- 9,000 a year, six in each motor.
- Task: separate the phases where one tier of coil heads crosses another, with a 560 V DC link behind them.
- Datum: motor axis, stack end face, and the barrier's own middle line.
- First-tier heads end 11.0 mm beyond the stack; second-tier heads begin at 11.25.
- Two first-tier coil sides rise 15° either side of the middle line and reach out to about 25°. They bend outward to a radius of 30.9.
- The second-tier head above them lies between radii 21.3 and 26.6.
- Upright insulating tongues stand at a radius of about 26.8, from 31° on either side.
- The rotor's space, inside a radius of 17.5, stays free.
- About 115 °C; the thermistors in the winding trip only at 150 °C. Impregnated later.

The gap between the tiers is 0.25 mm, which calls for a single flat sheet of that thickness. PET film would insulate well beyond 560 V at this gauge and stand 115 °C. In long service it is good for only about 130 °C, though, so an overload could hold it up to 20 °C too hot without a trip. The barrier is therefore cut from calendered aramid paper, which also insulates well beyond 560 V at 0.25 mm and is good for about 200 °C in long service, 50 °C above the trip. The paper costs more than PET, but a year's barriers hold less than 3 m² of it. A steel-rule die cuts the outline in one stroke and is cheap enough for 9,000 a year.

The shape is a 60° sector. It passes the coil sides, which end near 25°, by about 5° on each side, and stops 1° short of the upright tongues, so the two kinds of insulation meet with hardly a gap.

The outer radius of 30.9 matches the first tier, so that tier is covered to its rim. The inner radius is 19.2, 1.7 mm clear of the rotor's space. Corners are rounded by 1 mm, so they don't snag while the second tier is wound.

The part in FreeCAD (millimetres):

```python
"""Phase barrier. It lies under the head of a long (second-tier) coil, where two short (first-tier) coils leave their slots.

Z is the motor's axis and +X the barrier's middle line; z = 0 is its face on the first tier, 11.0 mm beyond the stack's end.
"""

import math
import FreeCAD as App
import Part
from FreeCAD import Vector

FILM_T = 0.25  # aramid paper; PET would overheat before the thermistors trip at 150 C
SHORT_HEAD_R = (26.9, 30.9)
BARRIER_SPAN, BARRIER_FROM_R = 60, 19.2


def polar(radius, angle):
    return Vector(radius * math.cos(math.radians(angle)), radius * math.sin(math.radians(angle)), 0)


def sector(inner, outer, span):
    """A part of a ring that lies evenly about +X."""
    a, b = polar(outer, -span / 2), polar(outer, span / 2)
    c, d = polar(inner, span / 2), polar(inner, -span / 2)
    outline = Part.Wire([
        Part.Arc(a, polar(outer, 0), b).toShape(),
        Part.LineSegment(b, c).toShape(),
        Part.Arc(c, polar(inner, 0), d).toShape(),
        Part.LineSegment(d, a).toShape(),
    ])
    return Part.Face(outline)


barrier = sector(BARRIER_FROM_R, SHORT_HEAD_R[1], BARRIER_SPAN).extrude(Vector(0, 0, FILM_T))
corners = [e for e in barrier.Edges if abs(e.CenterOfMass.z - FILM_T / 2) < 1e-4]
barrier = barrier.makeFillet(1, corners)

result = barrier
Part.show(result)
```
